Three planet gears in an air drill drive this part, which carries their torque forward to a drive gear. Distances run forward from the front face of the fixed ring gear: the planets, on 3 mm pins at 8.25 mm radius, begin 0.4 mm behind it and the motor's pinion ends 0.5 mm behind it; a ball bearing of 8 mm bore, its inner ring 10.6 mm outside, lies from 17.5 to 22.5 mm, a needle bearing without inner ring, for an 8 mm shaft, from 33.5 to 41.5 mm, and the 6 mm bore drive gear, with a 2 × 2 × 6 key, from 42.9 to 50.6 mm. The room is 26 mm across up to the ball bearing, and a 12 mm pocket ahead of the gear ends at 53.5 mm. It turns at about 5,500 rpm in grease and carries 2.4 N m at stall; plan for 1,000 a year.

The circle of planet pins, two bearings and a keyed gear must share one axis, so flange and shaft are turned as one piece. The needles roll directly on the 8 mm shaft, which calls for case-hardening steel, hardened and ground there.

The flange is 23 mm across, 1.5 mm a side clear of its room. At 6.5 mm thick it takes pin holes 4.1 mm deep at the pin's press size, with 0.6 mm below them for the reamer's end and 1.8 mm of solid floor. Each pin carries 2,400 / (3 × 8.25) = 97 N.

A 10.5 mm shoulder meets the ball bearing's inner ring and stays clear of the outer one. The drive gear sits on a 6 mm end against the 8 mm step, and a clip in a 4 mm groove holds it. That groove lies ahead of the gear, where no torque passes. The key seat is 1.2 mm deep; taking what is left as a 4.8 mm round, stall gives 16 × 2,400 / (π × 4.8³) = 110 MPa in shear.

CAD program (CadQuery, mm):

```python
"""Carrier, from its front end: z runs backward, and the flange's pin face, at z = 52.7, lies level with the ring gear's front face."""

import cadquery as cq


def steps(*parts, start=0):
    """A turned outline (z, diameter) from steps (diameter, length) and cones (from, to, length)."""
    points = []
    for *sizes, length in parts:
        points += [(start, sizes[0]), (start := round(start + length, 3), sizes[-1])]
    return list(dict.fromkeys(points))


SNUG = 0.02
PLANET_MODULE, SUN_TEETH, PLANET_TEETH, PLANETS = 0.5, 14, 19, 3
ORBIT = PLANET_MODULE * (SUN_TEETH + PLANET_TEETH) / 2
PLANET_PIN = 3
GEAR_W = 7.7
GEAR_BORE = 6
KEY_W = 2
KEY_L = 6
KEY_IN_SHAFT = 1.2
UNREAMED = 0.6
CARRIER = steps((6, 1.25), (4, 0.75), (GEAR_BORE, GEAR_W + 0.1), (8, 25.4), (10.5, 10), (10.5, 12.5, 1), (23, 6.5))
CARRIER_KEY, PIN_SEAT = 5.9, 4.1


def turned(outline):
    """A solid turned piece, standing along z."""
    points = [(0, outline[0][0]), *[(d / 2, z) for z, d in outline], (0, outline[-1][0])]
    return cq.Workplane("XZ").polyline(points).close().revolve(360, (0, 0, 0), (0, 1, 0))


def keyed_in(shaft, middle):
    """A key, or the seat for it, on the x side of a shaft."""
    return (
        cq.Workplane("YZ", origin=(shaft / 2 - KEY_IN_SHAFT, 0, middle))
        .slot2D(KEY_L, KEY_W, 90)
        .extrude(KEY_W)
    )


carrier = (
    turned(CARRIER)
    .faces(">Z").workplane(origin=(0, 0, 0))
    .polarArray(ORBIT, 0, 360, PLANETS)
    .hole(PLANET_PIN - 0.1, PIN_SEAT + UNREAMED)
    .faces(">Z").workplane(origin=(0, 0, 0))
    .polarArray(ORBIT, 0, 360, PLANETS)
    .hole(PLANET_PIN - SNUG, PIN_SEAT)
    .cut(keyed_in(GEAR_BORE, CARRIER_KEY))
)

result = carrier
```
